The input shaft takes a servo motor's torque into a gear wheel: 3.8 N m peak, 3,000 rpm, both directions. Stations are in mm from its free end.

- 2 to 9: bearing 8 x 22 x 7, floating in its housing.
- 12 to 28: wheel with 96 left-hand teeth, normal module 0.8, helix 16.3°, shift -0.35, on 45 mm centres. The ratio is 8:1.
- 45 to 57: bearing 20 x 42 x 12, held in the housing. It takes 222 N of thrust either way.
- 63 to 67: lip seal for a 19 mm shaft.
- 77 onward: the motor's plain 14 h6 shaft comes in from the far end, whose mounting face is at 107.
- 87 to 99: a 12 mm wide clamp collar with a 17 mm bore and an 18.4 x 1.5 recess on its gear side. It must stay in place when loose.

It runs in grease up to the seal. Quantity: 2,000 a year.

Eight to one against 96 teeth means 12 teeth, so they are cut straight into the shaft, with a shift of +0.35 against undercut. They are 20 mm long, to overlap the wheel at both ends. At peak the 8.6 mm root circle bends at about 130 MPa. An 8.4 mm neck behind the teeth lets the hob run out.

From the big bearing the diameters fall toward the motor: 20, 19, 18, 17. The bearing therefore slides over the seal's track without scraping it. A 24 mm shoulder and a circlip hold it against thrust both ways.

The far end is a sleeve, bored 14 mm for 26 mm. Two crossed slits, 23 mm deep, divide it into four fingers that the collar can close. The step from 18 to 17 mm and a circlip keep the loose collar in place.

16MnCr5 is case-hardened from the teeth to the seal's track only; the fingers stay soft, so they can flex.

CAD program (build123d, mm):

```python
"""Input shaft."""

import math
from build123d import *

INPUT_BEARING = (20, 42, 12)  # 6004
NOSE_BEARING = (8, 22, 7)  # 608
FRONT_BEARING = (15, 35, 11)  # 6202
REAR_BEARING = (12, 28, 8)  # 6001
INPUT_SEAL = (19, 27, 4)  # a grease seal without a spring, for little drag
SHAFT_CLIP = {8: (7.6, 0.9, 0.8), 15: (14.3, 1.1, 1), 17: (16.2, 1.1, 1), 20: (19, 1.3, 1.2), 22: (21, 1.3, 1.2)}  # DIN 471: groove diameter, groove width, thickness
K5, SMALL_K5, H6 = 0.006, 0.004, 0.01  # over size in a bearing, and in one of 10 or less; play at a shaft's end or round an outer ring
PRESS, SLIP = 0.03, 0.03  # over size in a hub, under size in a pilot
LEAD_IN = 0.5
CENTRE_HOLE_D = 3  # 60 degrees
RELIEF_W, RELIEF_DEPTH = 1.5, 0.25  # run-out for the wheel at a ground shoulder
GASKET = 0.5  # fibre board, which the screws squeeze by a tenth; drawn unsqueezed
CENTRES = 45
MODULE, INPUT_TEETH, WHEEL_TEETH, SHIFT, BACKLASH = 0.8, 12, 96, 0.35, 0.04
RATIO = WHEEL_TEETH / INPUT_TEETH
HELIX = math.degrees(math.acos(MODULE * (INPUT_TEETH + WHEEL_TEETH) / (2 * CENTRES)))
INPUT_FACE = 20
COVER_L = 33
CASE_ROOM = 22
ADAPTER_L = 42
COLLAR_W = 12
RECESS_L = 1.5
SLEEVE_D, SLEEVE_BORE_L, SLEEVE_END, SLIT_W, SLIT_L = 17, 26, 3, 1.5, 23
NOSE_END, NECK_D, NECK_L, INPUT_SHOULDER_D, INPUT_SHOULDER_L = 2, 8.4, 13, 24, 3
CLIP_LAND_L, SEAL_TRACK_L, SLEEVE_ROOT_D, SLEEVE_ROOT_L = 3.5, 9.5, 18, 18.5
MOTOR_PILOT_H = 3
MOTOR_SHAFT_D = 14
MOTOR_SHAFT_L = 30
FRONT_L = 18.5
FRAME_L = 53.5
FRONT_SEAT = 1.5
REAR_SEAT = 12
WAVE_GAP = 1
STACK_L = 40
STACK_START = 4.5
ROTOR_BORE = 16
ROTOR_SHOULDER_D = 19
STUB_D, STUB_L, TAIL_NECK_D, TAIL_NECK_L = 8, 6, 11.5, 7.5
X_PAD = -ADAPTER_L - GASKET
X_COVER = X_PAD - COVER_L
X_CASE = X_COVER - GASKET
X_ROOM = X_CASE - CASE_ROOM
X_NOSE_BEARING = X_ROOM - NOSE_BEARING[2]
X_INPUT_SHAFT = X_NOSE_BEARING - NOSE_END
X_INPUT_BEARING = X_ROOM + INPUT_FACE + NECK_L + INPUT_SHOULDER_L
X_TRACK = X_INPUT_BEARING + INPUT_BEARING[2] + CLIP_LAND_L
X_COLLAR = X_TRACK + SEAL_TRACK_L + SLEEVE_ROOT_L - RECESS_L
X_STATOR = FRONT_L + STACK_START
X_REAR = FRONT_L + FRAME_L
X_REAR_BEARING = X_REAR + REAR_SEAT - WAVE_GAP - REAR_BEARING[2]
UP = (Align.CENTER, Align.CENTER, Align.MIN)
CENTRE = [(0, 0)]


def polar(radius, angle, centre=(0, 0)):
    return centre[0] + radius * math.cos(math.radians(angle)), centre[1] + radius * math.sin(math.radians(angle))


def slope(angle):
    return math.tan(math.radians(angle))


INPUT_STEPS = [
    (NOSE_BEARING[0] + SMALL_K5, NOSE_END + NOSE_BEARING[2], "+"),
    (2 * CENTRES / (RATIO + 1) + 2 * MODULE * (1 + SHIFT), INPUT_FACE, ""),
    (NECK_D, NECK_L, ""),
    (INPUT_SHOULDER_D, INPUT_SHOULDER_L, ""),
    (INPUT_BEARING[0] + K5, INPUT_BEARING[2] + CLIP_LAND_L, "-"),
    (INPUT_SEAL[0], SEAL_TRACK_L, "-"),
    (SLEEVE_ROOT_D, SLEEVE_ROOT_L, ""),
    (SLEEVE_D - SLIP, COLLAR_W - RECESS_L + SLEEVE_END, "-"),
]
MOTOR_STEPS = [
    (MOTOR_SHAFT_D - H6, MOTOR_SHAFT_L - MOTOR_PILOT_H - 1, "+"),
    (FRONT_BEARING[0] + K5, 1 + MOTOR_PILOT_H + FRONT_SEAT + FRONT_BEARING[2], "+"),
    (ROTOR_SHOULDER_D, X_STATOR - FRONT_SEAT - FRONT_BEARING[2], ""),
    (ROTOR_BORE + PRESS, STACK_L, "-"),
    (ROTOR_BORE - 1, X_REAR_BEARING - X_STATOR - STACK_L, ""),
    (REAR_BEARING[0] + K5, REAR_BEARING[2], "-"),
    (TAIL_NECK_D, TAIL_NECK_L, ""),
    (STUB_D - H6, STUB_L, "-"),
]
INPUT_L, MOTOR_L = (sum(length for _, length, _ in steps) for steps in (INPUT_STEPS, MOTOR_STEPS))
NOSE_CLIP = (NOSE_BEARING[0], X_NOSE_BEARING, -1)
INPUT_CLIP = (INPUT_BEARING[0], X_INPUT_BEARING + INPUT_BEARING[2], 1)
COLLAR_CLIP = (SLEEVE_D, X_COLLAR + COLLAR_W, 1)
TEETH_START = X_ROOM - X_INPUT_SHAFT


def half_section(points):
    """A turned outline from (diameter, z) points."""
    return Face(Wire.make_polygon([(d / 2, 0, z) for d, z in points]))


def shaft_outline(steps, stock=0.0):
    """(diameter, z) along a stepped shaft with its edges broken; stock is left on the ground seats."""
    points, z = [], 0
    sizes = [0, *(d for d, _, _ in steps), 0]
    for (d, length, ground), before, after in zip(steps, sizes, sizes[2:]):
        more = stock if ground else 0
        first, last = ((d - other) / 2 if d - other < 1.2 else min(LEAD_IN, (d - other) / 5) for other in (before, after))
        points += [(d - 2 * first, z), (d + 2 * more, z + first + more)] if first > 0 else [(d + 2 * more, z)]
        z += length
        points += [(d + 2 * more, z - last - more), (d - 2 * last, z)] if last > 0 else [(d + 2 * more, z)]
    return [point for point, following in zip(points, points[1:] + [(0, 0)]) if math.dist(point, following) > 1e-6]


def shaft_reliefs(steps):
    """(floor diameter, start) of the run-out at each ground shoulder."""
    reliefs, z = [], 0
    for d, length, ground in steps:
        if ground:
            reliefs.append((round(d) - 2 * RELIEF_DEPTH, z if ground == "-" else z + length - RELIEF_W))
        z += length
    return reliefs


def clip_groove(clip, shaft_start):
    """(floor diameter, start, width) of a circlip's groove in the shaft that begins at that station."""
    size, face, side = clip
    floor_d, width, _ = SHAFT_CLIP[size]
    return floor_d, face - shaft_start - (width if side < 0 else 0), width


def gear_outline(teeth, module, shift, helix, backlash):
    """Involute teeth of 20 degrees, square to the axis, with one tooth on +X."""
    squeeze = math.cos(math.radians(helix))
    pitch_r, pressure = module * teeth / 2 / squeeze, math.atan(slope(20) / squeeze)
    base_r, tip_r, root_r = pitch_r * math.cos(pressure), pitch_r + module * (1 + shift), pitch_r - module * (1.25 - shift)
    thickness = (module * (math.pi / 2 + 2 * shift * slope(20)) - backlash) / squeeze

    def half_angle(r):
        roll = math.acos(min(base_r / r, 1))
        return math.degrees(thickness / 2 / pitch_r + math.tan(pressure) - pressure - math.tan(roll) + roll)

    start = max(base_r, root_r)
    radii = [start + (tip_r - start) * (k / 5) ** 1.5 for k in range(6)]
    edges, step = [], 360 / teeth
    for middle in (k * step for k in range(teeth)):
        for side in (-1, 1):
            flank = [Vector(polar(r, middle + side * half_angle(r))) for r in radii]
            edges.append(Edge.make_spline(flank))
            if root_r < start:
                edges.append(Edge.make_line(polar(root_r, middle + side * half_angle(start)), flank[0]))
        edges.append(Edge.make_three_point_arc(*(polar(tip_r, middle + k * half_angle(tip_r)) for k in (-1, 0, 1))))
        edges.append(Edge.make_three_point_arc(*(polar(root_r, middle + a) for a in (half_angle(start), step / 2, step - half_angle(start)))))
    return Face(Wire(edges))


def helical_teeth(teeth, module, shift, helix, backlash, start, width):
    """A toothed body from z = start; a positive helix is right-handed."""
    pitch_r = module * teeth / 2 / math.cos(math.radians(helix))
    outline = gear_outline(teeth, module, shift, helix, backlash).moved(Pos(0, 0, start))
    twist = math.degrees(width * slope(helix) / pitch_r)
    return Solid.extrude_linear_with_rotation(outline, (0, 0, start), (0, 0, width), twist)


def level(z):
    return Pos(0, 0, z)


def hollow(points, places=CENTRE):
    """Cuts a turned hollow, given as (diameter, z) points, which it joins to the axis at both ends."""
    cutter = Solid.revolve(half_section([(0, points[0][1]), *points, *([(0, points[-1][1])] if points[-1][0] else [])]), 360, Axis.Z)
    with Locations(*places):
        add(cutter, mode=Mode.SUBTRACT)


def seat(diameter, mouth, floor, places=CENTRE):
    """A bored seat with a lead-in at its mouth."""
    way = math.copysign(LEAD_IN, floor - mouth)
    hollow([(diameter + 2 * LEAD_IN, mouth), (diameter, mouth + way), (diameter, floor)], places)


def groove(floor_d, z, width):
    revolve(half_section([(floor_d, z), (floor_d + 8, z), (floor_d + 8, z + width), (floor_d, z + width)]), Axis.Z, mode=Mode.SUBTRACT)


def stepped_shaft(steps):
    outline = shaft_outline(steps)
    revolve(half_section([(0, 0), *outline, (0, outline[-1][1])]), Axis.Z)
    for floor_d, z in shaft_reliefs(steps):
        groove(floor_d, z, RELIEF_W)


def centre_hole():
    hollow([(CENTRE_HOLE_D, 0), (0, CENTRE_HOLE_D / 2 / slope(30))])


with BuildPart() as shaft:
    stepped_shaft(INPUT_STEPS)
    centre_hole()
    with BuildPart(mode=Mode.SUBTRACT):
        with Locations(level(TEETH_START)):
            Cylinder(INPUT_SHOULDER_D / 2, INPUT_FACE, align=UP)
        add(helical_teeth(INPUT_TEETH, MODULE, SHIFT, HELIX, BACKLASH, TEETH_START, INPUT_FACE), mode=Mode.SUBTRACT)
    for clip in (NOSE_CLIP, INPUT_CLIP, COLLAR_CLIP):
        groove(*clip_groove(clip, X_INPUT_SHAFT))
    seat(MOTOR_SHAFT_D, INPUT_L, INPUT_L - SLEEVE_BORE_L)
    for turn in (0, 90):
        with Locations((0, 0, INPUT_L - SLIT_L)):
            Box(INPUT_SHOULDER_D, SLIT_W, SLIT_L, rotation=(0, 0, turn), align=UP, mode=Mode.SUBTRACT)

result = shaft.part
```
